- Carries a pair of wheels or rollers, one at each end, inside a rubber-track unit.
- Datum: the axle's middle. It passes through two 3 mm steel webs, 35 mm apart inside, which are cut to suit and joined to it for good.
- At each end sits a sealed bearing, bore 20 mm, 20.6 wide, its inner face 47 mm from the middle. Its inner ring stands still and must be held endwise, yet come off from outside with one tool.
- The track's guide horns pass 23 mm from the axis, between 17 and 39 mm from the middle.
- Worst load: one side of the loaded machine on one axle, 2,110 N, half at each end. As the machine turns on the spot, the horns also push one wheel outward with up to 1,270 N, 75 mm from the axis.
- Mud and water.
- 500 a year.

The bearings settle most of this. Each end gets a 19.99 mm seat, and the middle is 25 mm in diameter, which gives a 2.5 mm shoulder for the inner ring and stays well inside the horns' 23 mm. The seat is 20.2 mm long against a 20.6 mm ring, so a cap on the end presses on the ring and not on the axle. One M8 screw, in a thread 16 mm deep, holds the cap.

The weakest place is the seat at its shoulder. The side push bends it with 1,270 x 0.075 = 95 N m, and 1,055 N at the bearing's middle, 10 mm away, adds 11. In the 20 mm section that is about 137 MPa. That leaves room to drill: the tap-drill hole goes on to 60 mm from each end and saves weight at no extra set-up.

It is turned from S355 bar, which welds to the webs without preheating at this size.

CAD program (FreeCAD, mm):

```python
"""Stub axle."""

import math
import FreeCAD as App
import Part
from FreeCAD import Vector

PITCH = {3: 0.5, 4: 0.7, 5: 0.8, 6: 1, 8: 1.25, 10: 1.5, 12: 1.75, 16: 2}
BEARING_X = 47
AXLE_D, SEAT_D, SEAT_L, AXLE_TAP, AXLE_BORE_L = 25, 19.99, 20.2, 16, 60


def tapped(d, depth, drilled=0):
    """The room of a blind thread that goes down from z = 0, with its lead-in and its tap-drill hole."""
    core, bottom = (d - PITCH[d]) / 2, drilled or depth + 4 * PITCH[d]
    tip = core * math.tan(math.radians(20))
    lead_in = Part.makeCone(d / 2, d / 2 + 0.5, 0.5, Vector(0, 0, -0.5))
    thread = Part.makeCylinder(d / 2, depth - 0.5, Vector(0, 0, -depth))
    drill = Part.makeCylinder(core, bottom - depth, Vector(0, 0, -bottom))
    point = Part.makeCone(0, core, tip, Vector(0, 0, -bottom - tip))
    return lead_in.multiFuse([thread, drill, point]).removeSplitter()


end = BEARING_X + SEAT_L
axle = Part.makeCylinder(SEAT_D / 2, 2 * end, Vector(0, 0, -end))
axle = axle.makeChamfer(0.8, [e for e in axle.Edges if isinstance(e.Curve, Part.Circle)])
axle = axle.fuse(Part.makeCylinder(AXLE_D / 2, 2 * BEARING_X, Vector(0, 0, -BEARING_X))).removeSplitter()

hole = tapped(8, AXLE_TAP, AXLE_BORE_L)
axle = axle.cut(hole.translated(Vector(0, 0, end)))
axle = axle.cut(hole.rotated(Vector(0, 0, 0), Vector(1, 0, 0), 180).translated(Vector(0, 0, -end)))

result = axle
Part.show(result)
```
